The hub of a 35 mm rotary encoder is fixed rigidly to a motor shaft that may run out by 0.05 mm. Something must stop the encoder's case from turning, yet let it follow that run-out with less than 5 N on its bearings. From the shaft's axis, the motor offers two M2.5 fixing points at (±20, 0), and the case has two M2.5 threads at (0, ±12.8), all in one plane. The 12 mm hub turns through the centre. A cover surrounds the assembly at about 22.7 mm radius, with local room out to 23.25 mm at the motor's fixing points. 10,000 are wanted each year.

Soft sideways but stiff in rotation calls for slender arms that bend for one motion and must stretch for the other. A flat spring does this in one stamping, without joints that could wear or rattle: 0.3 mm stainless 301.

A stiff middle frame, with a 13 mm hole for the hub, hangs between two pairs of arms 0.7 mm wide. Slots of 0.8 mm free them. The motor's pair bends along x and the encoder's along y.

Each arm acts as two built-in halves, so a pair gives 2 x 24EI / l³. With I = 0.0086 mm⁴ and free halves of about 9 and 11 mm, that comes to roughly 90 and 60 N/mm once the give at the arms' roots is allowed for. At 0.05 mm the larger force is 4.5 N.

Turning the case pulls the arms lengthwise; I estimate 900 N m/rad, to be tested. Round 5.2 mm ears carry the screws, and 0.3 mm fillets ease the arms' roots.

CAD program (CadQuery, mm):

```python
"""Encoder tether."""

import cadquery as cq

M25_CLEAR = 2.8
TETHER_R, TETHER_T, TETHER_BORE, TETHER_EAR, TETHER_NECK, TETHER_HOLD = 20, 0.3, 13, 5.2, 3, 12.8
TETHER_W, TETHER_ARM, TETHER_SLOT, TETHER_SLOT_L = 33, 0.7, 0.8, (26.8, 21.2)


def tether():
    """A stiff middle between two pairs of slender arms. The motor's pair gives along x and the encoder's along y, so that the encoder follows the
    shaft's run-out at 90 and 60 N/mm, under 5 N for 0.05; a turn would have to stretch them, at 900 N m/rad."""
    height = 2 * TETHER_HOLD + TETHER_ARM
    ears, pads = [(TETHER_R, 0), (-TETHER_R, 0)], [(0, TETHER_HOLD), (0, -TETHER_HOLD)]
    slot_x = TETHER_W / 2 - TETHER_ARM - TETHER_SLOT / 2
    slot_y = height / 2 - TETHER_ARM - TETHER_SLOT / 2
    neck_x = (TETHER_W / 2 + TETHER_R - TETHER_ARM / 2) / 2

    inside = cq.Workplane("XY").rect(TETHER_W - 2 * TETHER_ARM, height - 2 * TETHER_ARM).extrude(TETHER_T)
    clearance = (
        cq.Workplane("XY").pushPoints(pads).circle(TETHER_EAR / 2 + TETHER_SLOT).extrude(TETHER_T)
        .intersect(inside)
    )
    slots_x = (
        cq.Workplane("XY").pushPoints([(0, slot_y), (0, -slot_y)])
        .slot2D(TETHER_SLOT_L[0], TETHER_SLOT).extrude(TETHER_T)
    )
    slots_y = (
        cq.Workplane("XY").pushPoints([(slot_x, 0), (-slot_x, 0)])
        .slot2D(TETHER_SLOT_L[1], TETHER_SLOT, 90).extrude(TETHER_T)
    )
    necks = (
        cq.Workplane("XY").pushPoints([(neck_x, 0), (-neck_x, 0)])
        .rect(TETHER_R - TETHER_W / 2 + TETHER_ARM / 2, TETHER_NECK).extrude(TETHER_T)
    )
    eyes = cq.Workplane("XY").pushPoints(ears + pads).circle(TETHER_EAR / 2).extrude(TETHER_T)

    body = (
        cq.Workplane("XY").rect(TETHER_W, height).extrude(TETHER_T)
        .edges("|Z").fillet(1.5)
        .cut(clearance).cut(slots_x).cut(slots_y)
        .union(necks).union(eyes)
    )

    def is_root(edge):
        c = edge.Center()
        return 1 < abs(c.x) < TETHER_EAR or 1 < abs(c.y) < TETHER_NECK

    roots = [e for e in body.edges("|Z").vals() if is_root(e)]
    return (
        body.newObject(roots).fillet(0.3)
        .faces(">Z").workplane(origin=(0, 0, 0)).pushPoints(ears + pads).hole(M25_CLEAR)
        .faces(">Z").workplane(origin=(0, 0, 0)).hole(TETHER_BORE)
    )


result = tether()
```
